The left leg of a toy robot swings ±12° at the hip, and this motion must also work the arms. Needed: the leg's front half, 100,000 a year. Positions are in mm: x outward from the robot's middle plane, y back from the leg's seam, z above the floor.

- Hip pin: 4 across, along x, at y = 0, z = 66, ending at x = 40.
- Load-bearing leg bar on that pin at x = 31: 3.6 thick, with a cross peg 3 across and 7.6 long at z = 51.5. The leg must move with it.
- Body wall: x = 18 to 19.8, with a 12.7 hole round the pin. The wall is in two halves, front and rear, which part at y = 0 through the hole. The leg must not slide off outward.
- Slider in the chest: a 4 mm pin at y = -10, z = 66, free from x = 14.7 to 17.8, to be lifted 2.1 each way against up to 2.2 N.
- Rear half: screws ST2.2 from behind at (37, 56) and (24.6, 52).
- The boot's domed top, at z = 46, moves under the leg.

The leg's two bars carry the weight, so this piece is a shell that rides on one of them and passes its swing on. I mould it in ABS with 1.6 mm walls, drafted 1° from the seam.

Two ribs, about 3.8 mm apart at the 3.6 mm bar, keep it in the middle, and half-holes of 2.96 mm in them close on its 3 mm peg. Shell and bar then swing as one, without play.

A half collar, 12.4 mm across, passes through the body's wall. Behind the wall it carries a fork 2.6 mm thick, which does two jobs: it keeps the leg from sliding off, and its open 4.2 mm slot lifts the slider's pin at 10 mm from the hip. That gives 10 x tan 12° = 2.1 mm. The slot is open at the tip, so the slider can be fitted from the front.

The lower edge rises 5° toward the front, over the boot's top. Two bosses with spigots take the screws, and two raised pads decorate the thigh.

The model, in FreeCAD:

```python
"""Leg front left. It is drawn as the right one, with x outward, and mirrored at the end: the finished solid lies at negative x."""

import math

import FreeCAD as App
import Part
from FreeCAD import Vector

X = Vector(1, 0, 0)
Y = Vector(0, 1, 0)
SIDES = (-1, 1)  # left and right as one faces the robot
WALL = 1.6
RIB = 1.3
DRAFT = 1
FINE_DRAFT = 0.6  # on bosses, ribs and bores
SLOPE = math.tan(math.radians(DRAFT))
OVERRUN = 1  # of a half skin past its seam, which is the plane y = 0
CREASE_W = 0.9
PILOT = 1.7
BOSS_D = 4.4
SPIGOT_D, SPIGOT_H = 3.8, 1
HIP_NOTCH_X = 19.8
LEG_X = 31
HIP_Z = 66
HIP_PIN_D = 4
PIN_D = 3
EYE_PLAY = 0.1
HIP_PIN_L = 80
BAR_T = 3.6
BAR_PEG_Z, BAR_PEG_L = 51.5, 7.6
THIGH_ROWS = ((50, 20.3, 42, 9.3, 12.8), (58, 20.3, 42, 9.3, 12.9), (66, 20.3, 42.3, 9.6, 13.4), (71, 22.1, 41.2, 8.2, 12.5), (74, 25, 38.8, 5.7, 9.5),
              (75.5, 28, 35.5, 2.5, 4))
CUFF_ROWS = ((40, 15.8, 46, 13, 15.3), (48, 17.1, 44.8, 12, 14.8), (52.5, 18.8, 43.8, 11.2, 14.3), (55.5, 20.2, 43.1, 10.4, 13.9))
LEG_FULL, CUFF_Z, CUFF_RISE = 2.9, 45.3, 5
KNUCKLE_Z, KNUCKLE_W, KNUCKLE_H, KNUCKLE_PROUD = 68, 13, 7.5, 0.7
LEG_SCREWS = ((LEG_X + 6, 56), (LEG_X - 6.4, 52))
FORK_X, FORK_T, FORK_R, HIP_COLLAR_D = 15.3, 2.6, 10, 12.4
SLIDER_PIN_D = 4
LINK_PLAY = 0.2


def running(steps):
    """The running total of the steps, from 0."""
    run = [0.0]
    for step in steps:
        run.append(run[-1] + step)
    return run


def flowing(rows, count=300):
    """Close rows on curves that pass through the given ones and never overshoot them."""
    pairs = list(zip(rows, rows[1:]))
    steps = [math.hypot(b[0] - a[0], max(abs(v - u) for u, v in zip(a[1:], b[1:]))) for a, b in pairs]
    rates = [[(v - u) / h for u, v in zip(a, b)] for (a, b), h in zip(pairs, steps)]
    slopes = [rates[0], *([2 * p * q / (p + q) if p * q > 0 else 0 for p, q in zip(a, b)] for a, b in zip(rates, rates[1:])), rates[-1]]
    run, out = running(steps), []
    for i in range(count + 1):
        s = run[-1] * i / count
        k = min(sum(r <= s for r in run), len(steps)) - 1
        t, h = (s - run[k]) / steps[k], steps[k]
        out.append([(1 + 2 * t) * (1 - t) ** 2 * a + t * (1 - t) ** 2 * h * p + t * t * (3 - 2 * t) * b + t * t * (t - 1) * h * q
                    for a, b, p, q in zip(rows[k], rows[k + 1], slopes[k], slopes[k + 1])])
    return out


def row_at(rows, place, inset):
    """The row at a place of the surface that lies inset under the skin (over it, if negative)."""
    line, reach = flowing(rows), abs(inset)
    if not inset:
        a, b = next(((a, b) for a, b in zip(line, line[1:]) if place <= b[0]), line[-2:])
        return [u + (v - u) * (place - a[0]) / (b[0] - a[0]) for u, v in zip(a, b)]
    near = [(r, math.copysign(math.sqrt(max(reach ** 2 - (r[0] - place) ** 2, 0)), inset)) for r in line if abs(r[0] - place) <= reach + 1e-6]
    pick = min if inset > 0 else max
    return [place, -pick(-r[1] - d for r, d in near), *(pick(r[i] - d for r, d in near) for i in (2, 3, 4))]


def spline(points, start, end):
    """A cubic curve through points at even parameters, with the given derivatives at its ends."""
    weights, parts = [0.0], [start]
    for before, after in zip(points, points[2:]):
        weights.append(1 / (4 - weights[-1]))
        parts.append(((after - before) * 3 - parts[-1]) * weights[-1])
    tangents = [end]
    for part, weight in zip(parts[:0:-1], weights[:0:-1]):
        tangents.append(part - tangents[-1] * weight)
    tangents.reverse()
    inner = [p * 2 - q + (u * 2 + v) * (1 / 3) for p, q, u, v in zip(points[1:], points[2:], tangents, tangents[1:])]
    poles = [points[0], points[0] + start * (1 / 3), *inner, points[-1] - end * (1 / 3), points[-1]]
    curve = Part.BSplineCurve()
    curve.buildFromPolesMultsKnots(poles, [4] + [1] * (len(points) - 2) + [4], [float(i) for i in range(len(points))], False, 3)
    return curve


def arch(row, full, start=0.0, lean=0.0, tilt=0.0):
    """Half a section, in front of the seam. full: 2 is an ellipse, 4 nearly square."""
    z, x0, x1 = row[:3]
    depth, half = row[3] - start, (x1 - x0) / 2
    fine = []
    for k in range(201):
        c, rise = math.cos(k * math.pi / 200), math.sin(k * math.pi / 200) ** (2 / full) * depth if 0 < k < 200 else 0
        fine.append(Vector((x0 + x1) / 2 + (half - lean * rise) * math.copysign(abs(c) ** (2 / full), c), -(start + rise), z - tilt * (start + rise)))
    run = running((b - a).Length for a, b in zip(fine, fine[1:]))
    points = [fine[0]]
    for k in range(1, 12):
        s = run[-1] * k / 12
        i = sum(r <= s for r in run) - 1
        points.append(fine[i] + (fine[i + 1] - fine[i]) * ((s - run[i]) / (run[i + 1] - run[i])))
    points.append(fine[-1])
    ends = [Vector(-lean, -out, -tilt * out).normalize() * (run[-1] / 12) for out in (1, -1)]
    return spline(points, *ends)


def levels(rows, inset, count):
    """Rows at even steps along the surface; a loft through uneven sections would bulge."""
    first, last = rows[0][0], rows[-1][0]
    places = [first + inset + (r[0] - first) * (1 - 2 * inset / (last - first)) for r in flowing(rows)]
    return [row_at(rows, places[round(k * (len(places) - 1) / (count - 1))], inset) for k in range(count)]


def half_skin(rows, full, inset=0.0, count=21):
    """The solid in front of the seam, drafted from the seam; it runs OVERRUN past the seam."""
    wires, middle, half = [], (rows[0][0] + rows[-1][0]) / 2, (rows[-1][0] - rows[0][0]) / 2
    for row in levels(rows, inset, count):
        curve = arch(row, full, -OVERRUN, SLOPE, SLOPE * (row[0] - middle) / half)
        wires.append(Part.Wire([curve.toShape(), Part.makeLine(curve.EndPoint, curve.StartPoint)]))
    return Part.makeLoft(wires, True, False, False, 8)


def post(start, way, length, d, draft=FINE_DRAFT):
    """A round boss, pin or hole: d across where it starts, widening by the draft on its way."""
    if draft:
        return Part.makeCone(d / 2, d / 2 + length * math.tan(math.radians(draft)), length, Vector(*start), way)
    return Part.makeCylinder(d / 2, length, Vector(*start), way)


def pilot(start, way, depth):
    """The hole that a screw cuts its thread in."""
    return post(start, way, depth, PILOT + 0.05, -FINE_DRAFT)


def slab(xs, ys, zs, draft=FINE_DRAFT):
    """A rib between three pairs of limits, narrowing by the draft from the first y to the second."""
    (a, b), (c, d) = sorted(xs), sorted(zs)
    wires = []
    for y, less in ((ys[0], 0), (ys[1], abs(ys[1] - ys[0]) * math.tan(math.radians(draft)))):
        corners = ((a + less, c + less), (b - less, c + less), (b - less, d - less), (a + less, d - less), (a + less, c + less))
        wires.append(Part.makePolygon([Vector(x, y, z) for x, z in corners]))
    return Part.makeLoft(wires, True, True)


def both(size, middle=0.0):
    return middle - size / 2, middle + size / 2


def web(xs, *corners):
    """A rib between two limits of x, with an outline of (y, z) corners; it narrows by the draft towards the front."""
    ys, zs = zip(*corners)
    outline = Part.Face(Part.makePolygon([Vector(min(xs) - 1, y, z) for y, z in (*corners, corners[0])]))
    return outline.extrude(X * (abs(xs[1] - xs[0]) + 2)).common(slab(xs, (max(ys), min(ys)), (min(zs) - 1, max(zs) + 1)))


def leg_body(inset=0.0):
    return half_skin(THIGH_ROWS, LEG_FULL, inset, 17).fuse(half_skin(CUFF_ROWS, LEG_FULL, inset, 9))


def leg_openings():
    return [post((FORK_X - 1, 0, HIP_Z), X, HIP_PIN_L / 2 + 0.4 - FORK_X + 1, HIP_PIN_D + EYE_PLAY, 0),
            post((LEG_X - BAR_PEG_L / 2 - 0.1, 0, BAR_PEG_Z), X, BAR_PEG_L + 0.2, PIN_D - 0.04, 0)]


def leg_fork():
    """Behind the torso's wall: it keeps the leg on its pin and lifts the slider."""
    tip, gap = -FORK_R - 2.2, SLIDER_PIN_D + LINK_PLAY
    edge = ((1, 7.1), (-4, 7), (2 - FORK_R, 6.3), (tip, 3.9))
    fork = web((FORK_X, FORK_X + FORK_T), *[(y, HIP_Z + z) for y, z in edge], *[(y, HIP_Z - z) for y, z in reversed(edge)])
    # the slot is open at the tip
    x, y, r = FORK_X - 1, 0.1 - FORK_R, gap / 2
    low, high = Vector(x, y, HIP_Z - r), Vector(x, y, HIP_Z + r)
    arc = Part.Arc(low, Vector(x, y + r, HIP_Z), high).toShape()
    sides = Part.makePolygon([high, high - Y * gap, low - Y * gap, low])
    slot = Part.Face(Part.Wire([arc, *sides.Edges])).extrude(X * (FORK_T + 2))
    return fork.cut(slot)


def knuckle():
    """Two raised pads on the front of the thigh, with a seam between them."""
    pads = Part.makeBox(KNUCKLE_W, 10, KNUCKLE_H, Vector(LEG_X - KNUCKLE_W / 2, -13, KNUCKLE_Z - KNUCKLE_H / 2))
    pads = pads.makeFillet(2, [e for e in pads.Edges if e.BoundBox.YLength > 9])
    pads = pads.cut(Part.makeBox(CREASE_W, 12, KNUCKLE_H + 2, Vector(LEG_X - CREASE_W / 2, -14, KNUCKLE_Z - KNUCKLE_H / 2 - 1)))
    skin = half_skin(THIGH_ROWS, LEG_FULL, -KNUCKLE_PROUD, 17)
    return [pad.common(skin) for pad in pads.Solids]


def make_leg_front_right():
    side = BAR_T / 2 - 0.05  # the front ribs guide the leg bar and clamp its peg
    clamps = [slab((LEG_X + s * side, LEG_X + s * (side + RIB + 0.4)), (-16, 2), both(6.4, BAR_PEG_Z)) for s in SIDES]
    seat = slab((HIP_PIN_L / 2 - 2, 46), (-14, 2), both(HIP_PIN_D + 3.4, HIP_Z))
    bosses = [post((x, 2, z), -Y, 45, BOSS_D) for x, z in LEG_SCREWS]

    below = Part.makeBox(80, 80, 20, Vector(LEG_X - 40, -40, CUFF_Z - 20)).rotated(Vector(LEG_X, 0, CUFF_Z), X, -CUFF_RISE)
    shell = leg_body().cut(below)
    collar = post((FORK_X + 1, 0, HIP_Z), X, HIP_NOTCH_X + 3.4 - FORK_X, HIP_COLLAR_D, 0)
    shell = shell.fuse([leg_fork(), collar, *knuckle()])
    shell = shell.cut(Part.makeBox(100, 20, 100, Vector(-10, 0, 10)))
    shell = shell.cut(leg_body(WALL).cut([*bosses, *clamps, seat]))
    shell = shell.cut(leg_openings())

    # a spigot with the pilot hole on each boss
    shell = shell.fuse([post((x, SPIGOT_H, z), -Y, SPIGOT_H + 0.5, SPIGOT_D, 4) for x, z in LEG_SCREWS])
    shell = shell.cut([pilot((x, SPIGOT_H, z), -Y, SPIGOT_H + depth) for (x, z), depth in zip(LEG_SCREWS, (7, 8.5))])
    return shell.removeSplitter()


result = make_leg_front_right().mirror(Vector(0, 0, 0), X)
Part.show(result)
```
